Round a robot's base, a bundle of hoses and cables rolls in a loop between the fixed foot and the turning turret, and two of these guards keep it in and weld spatter out. Heights are from the floor and angles from the front: the foot's top is at 32 mm and the turret's underside at 294; on each side two posts touch a circle of 329 mm radius at 2.8° and 148.7°, with M6 threads at 62, 162 and 262 mm; a plastic lining 8 mm thick lies inside that circle; and a cable tunnel 260 mm wide leaves at the back. With two on each robot, 3,000 are needed a year; the shop's deburring tumbler takes pieces up to 300 mm long.

Nothing but the bundle leans on this guard, so 1.9 mm of S235 sheet is enough. It is laser-cut flat with its holes and then rolled to 329 mm inside.

The height of 256 mm leaves 2 mm above the foot and 4 mm under the moving turret. A sweep of 155° stops about 9 mm short of the tunnel at the back. In front the two guards nearly meet, with a gap of about 2 mm.

Holes of 6.6 mm stand in two columns of three, spaced evenly about the mid-height. The piece can therefore be turned upside down, and one blank serves both sides of the robot.

Rolled out, the sheet is almost 900 mm long, too long for the tumbler. Its edges are brushed to a 0.3 mm chamfer instead, so they cut neither hands nor the lining.

The model, in build123d:

```python
"""Drum half: one of the two guards.

z = 0 is its mid-height, 162 mm above the floor. Angles start at its front edge, which stands 0.2 degrees from the robot's front.
"""

import math
from typing import NamedTuple
from build123d import *

X = Vector(1, 0, 0)
Y = Vector(0, 1, 0)
CENTRE = ((0, 0),)
PITCH = {3: 0.5, 4: 0.7, 5: 0.8, 6: 1, 8: 1.25, 10: 1.5, 12: 1.75, 16: 2, 36: 2}  # ISO 261; M36 is fine
CLEARANCE = {3: 3.4, 4: 4.5, 5: 5.5, 6: 6.6, 8: 9, 10: 11, 12: 13.5, 16: 17.5}  # ISO 273
EDGE_BREAK = 0.3  # on cut sheet that is too long for the tumbler


class Holes(NamedTuple):
    """Drilled from the face against its z. kind: "clear", "tap" or "ream"."""

    face: Location
    spots: tuple
    d: float
    depth: float
    kind: str = "clear"
    through: bool = True


class Seat(NamedTuple):
    """A milled round, standing on its floor. Within the diameter inner there is no metal to cut."""

    face: Location
    d: float
    inner: float
    high: float
    lead: float = 0
    spots: tuple = CENTRE


class Pocket(NamedTuple):
    """A milled outline, standing on its floor."""

    face: Location
    corners: tuple
    high: float
    spots: tuple = CENTRE


def axis(frame, origin, z, x=None):
    """A place in the frame, with its z along the given way."""
    return frame * Location(Plane(origin, x_dir=x or (Y if abs(z.X) > 0.9 else X), z_dir=z))


def grid(xs, ys):
    return tuple((x, y) for x in xs for y in ys)


def oblong(x0, x1, y0, y1, r=0):
    return (x0, y0, r), (x1, y0, r), (x1, y1, r), (x0, y1, r)


FLOOR = Location()
GUARD_SHEET = 1.9
DRUM_R = 329
DRUM_HEIGHT = 256
DRUM_SWEEP = 155
DRUM_COLUMNS, DRUM_ROWS = (2.6, 148.5), (-100, 0, 100)
DRUM_HOLES = grid(DRUM_COLUMNS, DRUM_ROWS)  # angle, z
SIDE_VIEW = axis(FLOOR, (0, 0, 0), -Y)


def outline(corners, place=FLOOR):
    """A sketch through corners (x, y) or (x, y, radius)."""
    points = [Vector(corner[0], corner[1]) for corner in corners]
    bends = []
    for k, (corner, point) in enumerate(zip(corners, points)):
        back, on = (points[k - 1] - point).normalized(), (points[(k + 1) % len(points)] - point).normalized()
        half, radius = math.radians(back.get_angle(on)) / 2, sum(corner[2:])
        if radius:
            leg, crown = radius / math.tan(half), radius / math.sin(half) - radius
            bends.append((point + back * leg, point + (back + on).normalized() * crown, point + on * leg))
        else:
            bends.append((point,))
    with BuildSketch(Plane(place)) as sketch:
        with BuildLine():
            for bend, following in zip(bends, bends[1:] + bends[:1]):
                if len(bend) > 1:
                    ThreePointArc(*bend)
                Line(bend[-1], following[0])
        make_face()
    return sketch.sketch


def prism(corners, low, high, place=FLOOR, mode=Mode.ADD):
    extrude(outline(corners, place * Pos(0, 0, low)), high - low, dir=Plane(place).z_dir, mode=mode)


def revolved(profile, place=FLOOR, mode=Mode.ADD):
    """A body of revolution about z, through (diameter, z) or (diameter, z, radius)."""
    section = outline([(point[0] / 2, *point[1:]) for point in profile], place * SIDE_VIEW)
    revolve(section, Axis(place.position, Plane(place).z_dir), mode=mode)


def cutter(cut):
    """What one seat, pocket or hole takes away."""
    with BuildPart(mode=Mode.PRIVATE) as tool:
        if isinstance(cut, Pocket):
            prism(cut.corners, 0, cut.high)
        elif isinstance(cut, Seat):
            mouth = [(cut.d, cut.high - cut.lead), (cut.d + 2 * cut.lead, cut.high)] if cut.lead else [(cut.d, cut.high)]
            revolved([(cut.inner, 0), (cut.d, 0), *mouth, (cut.inner, cut.high)])
        elif cut.kind == "tap" and not cut.through:
            core, floor = round(cut.d - PITCH[cut.d] + 0.01, 1), -cut.depth - 2 * PITCH[cut.d]
            revolved([(0, floor - 0.3 * core), (core, floor), (core, -cut.depth), (cut.d, -cut.depth), (cut.d, 0), (0, 0)])
        else:
            floor = -cut.depth - cut.through
            revolved([(0, floor - 0.3 * cut.d * (not cut.through)), (cut.d, floor), (cut.d, 0), (0, 0)])
    return tool.part


def machine(cuts):
    """Takes the seats, pockets and holes out of the piece that is being built."""
    tools = []
    for cut in cuts:
        tool = cutter(cut)
        tools += [cut.face * Pos(*spot) * tool for spot in cut.spots]
    if tools:
        add(tools, mode=Mode.SUBTRACT)


def break_edges(piece):
    """Chamfers the outline and the windows of the sheet that is being built."""

    def is_square(edge):
        normals = [face.normal_at(edge @ 0.5) for face in piece.faces() if edge in face.edges()]
        return not edge.is_closed and normals[0].get_angle(normals[-1]) > 45

    chamfer(piece.edges().filter_by(is_square), EDGE_BREAK)


def radial(radius, angle, z):
    return Rot(0, 0, angle) * axis(FLOOR, (radius, 0, z), X)


def rolled(radius, thickness, sweep, length, holes=(), d=0, window=None, broken=False):
    def sector(inner, outer, start, end, low, high, mode):
        revolve(outline(oblong(inner, outer, low, high), Rot(0, 0, start) * SIDE_VIEW), Axis.Z, end - start, mode=mode)

    with BuildPart() as shell:
        sector(radius, radius + thickness, 0, sweep, -length / 2, length / 2, Mode.ADD)
        if window:
            sector(radius - 1, radius + thickness + 1, *window, Mode.SUBTRACT)
        if broken:
            break_edges(shell)
        if holes:
            machine(Holes(radial(radius + thickness + 1, *hole), CENTRE, d, thickness + 1) for hole in holes)
    return shell.part


DRUM_HALF = (DRUM_R, GUARD_SHEET, DRUM_SWEEP, DRUM_HEIGHT, DRUM_HOLES, CLEARANCE[6])

result = rolled(*DRUM_HALF, broken=True)
```
